A drive unit's wheel box may steer only 90 degrees each way under its mount, or its cables wind up. We need the piece that holds the stop's buffer, a polyurethane ring of 32 mm outside, 15.4 mm bore and 16 mm height, under the mount's 5 mm steel floor, 70 mm from the steering axis, where the floor has a 16.5 mm hole. Blocks on the box strike the buffer between 7 and 16 mm below the floor's underside with up to 3,300 N from either side (5 J at full spin, taken in 3 mm of give), while the box top can rock up to 17.5 mm below that underside; 400 a year, used indoors.

The buffer has to stay on without a fastener, so I make the pin 16 mm thick and stretch the 15.4 mm bore over it. A 1 mm chamfer at the tip starts the ring.

The pin drops through the floor's hole from above and hangs on a head of 22 × 3 mm, which gives a ledge all round for a weld. It is 21 mm long under the head: 5 through the floor and 16 for the buffer. Its end is flush with the ring and stays 1.5 mm above the rocking box.

The blow lands on average 11.5 mm below the floor. The pin has play in the hole and is held only at its head, on top of the 5 mm floor, so the lever is 16.5 mm. That bends the pin with 3,300 × 16.5 = 54,500 N mm, or 135 MPa in a 16 mm section, against a yield point of 235 MPa, so plain S235 is enough and it welds well to the steel floor. It is turned from bar and parted off, then faced.

The part in CadQuery (millimetres):

```python
"""Stop pin."""

import cadquery as cq

LEAD = 0.5  # lead-in chamfer
CHANNEL_T = 5
LOWER_Z = 136
FLOOR_Z = LOWER_Z + CHANNEL_T
STOP_PIN_D = 16
STOP_HEAD = (22, 3)
STOP_Z = 120

# Origin under its head, which is welded on top of the mount's floor
head_d, head_t = STOP_HEAD
pin = (
    cq.Workplane("XY")
    .circle(STOP_PIN_D / 2)
    .extrude(STOP_Z - FLOOR_Z)
    .faces("<Z")
    .chamfer(2 * LEAD)
)
head = cq.Workplane("XY").circle(head_d / 2).extrude(head_t)

result = pin.union(head)
```
